A rocker in a band saw's blade release needs a fixed pivot above the frame. This part holds that pivot. Datum: the lower of two M8 threads in the frame's upright rear face; x right, z up.
- Frame: M8 threads at x = 0, z = 0 and 21 mm.
- Pivot: an M8 bolt at x = 20, z = 61 mm, square to the frame's face.
- Rocker: a channel whose middle plane lies 3 mm behind the frame's face. Its cheeks are 21 mm apart inside, and its web passes 10 mm above the pivot's axis. It swings by up to 9 degrees.
- Load: the rod pulls the rocker down with 1,400 N, of which 1,400 x 60 / 136 = 618 N reaches the pivot.
- Dry, dusty room. 3,000 a year.

The rocker's middle plane lies 3 mm behind the frame's face, so a flat plate 6 mm thick, lying on the frame, has that plane at its own centre. The load then bends it only in its own plane, where it is stiff. I cut it by laser from S235, with no folds.

The pivot lies 20 mm to the right of the screws, so the plate is cranked above them. The weakest section is at the upper screw hole, where the plate is 19 mm wide with an 8.5 mm hole. Its second moment is 6 x (19³ - 8.5³) / 12 = 3,120 mm⁴. The stress is 618 x 20 x 9.5 / 3,120 = 38 MPa, plus 10 MPa of direct load, far below the steel's 235 MPa.

The upper end stops 8 mm above the pivot and has round corners, so the rocker's web swings clear. The pivot hole is drilled to 8.2 mm for a close fit on the bolt.

The part in FreeCAD (millimetres):

```python
"""Rocker post. The origin lies in the frame's face, 4 mm above the axis of the lower screw; y points to the rear. LINK_X and ROCKER_X are measured from the rod."""

import math

import FreeCAD as App
import Part
from FreeCAD import Vector

LINK_X, LINK_T, LINK_HALF, LINK_BOLT_ZS = 56, 6, 9.5, (-4, 17)
LINK_KNEE, ROCKER_X = 38, 76  # the post is cranked to set the pivot farther from the rod, which then drops by 9.5 when the blade is released
ROCKER_Z = 57
PIVOT_HOLE = 8.2


def outline(*corners):
    """A face in the XZ plane through corners (x, z, radius)."""
    points = [Vector(x, 0, z) for x, z, radius in corners]
    arcs = []
    for i, (x, z, radius) in enumerate(corners):
        point = points[i]
        before = (points[i - 1] - point).normalize()
        after = (points[(i + 1) % len(points)] - point).normalize()
        half_angle = before.getAngle(after) / 2
        setback = radius / math.tan(half_angle)
        middle = point + (before + after).normalize() * (radius / math.sin(half_angle) - radius)
        arcs.append((point + before * setback, middle, point + after * setback))
    edges = []
    for i, (start, middle, end) in enumerate(arcs):
        edges.append(Part.Arc(start, middle, end).toShape())
        edges.append(Part.LineSegment(end, arcs[(i + 1) % len(arcs)][0]).toShape())
    return Part.Face(Part.Wire(edges))


def bore(d, x, z):
    return Part.makeCylinder(d / 2, LINK_T + 2, Vector(x, -1, z), Vector(0, 1, 0))


half, pivot = LINK_HALF, ROCKER_X - LINK_X
post = outline(
    (-half, -19, 2),
    (half, -19, 2),
    (half, LINK_KNEE, 6),
    (pivot + 8, ROCKER_Z - 5, 7.5),
    (pivot + 8, ROCKER_Z + 8, 7.5),
    (pivot - 6, ROCKER_Z + 8, 8),
    (-half, LINK_KNEE + 10, 12),
).extrude(Vector(0, LINK_T, 0))
for z in LINK_BOLT_ZS:
    post = post.cut(bore(8.5, 0, z))
post = post.cut(bore(PIVOT_HOLE, pivot, ROCKER_Z))

result = post
Part.show(result)
```
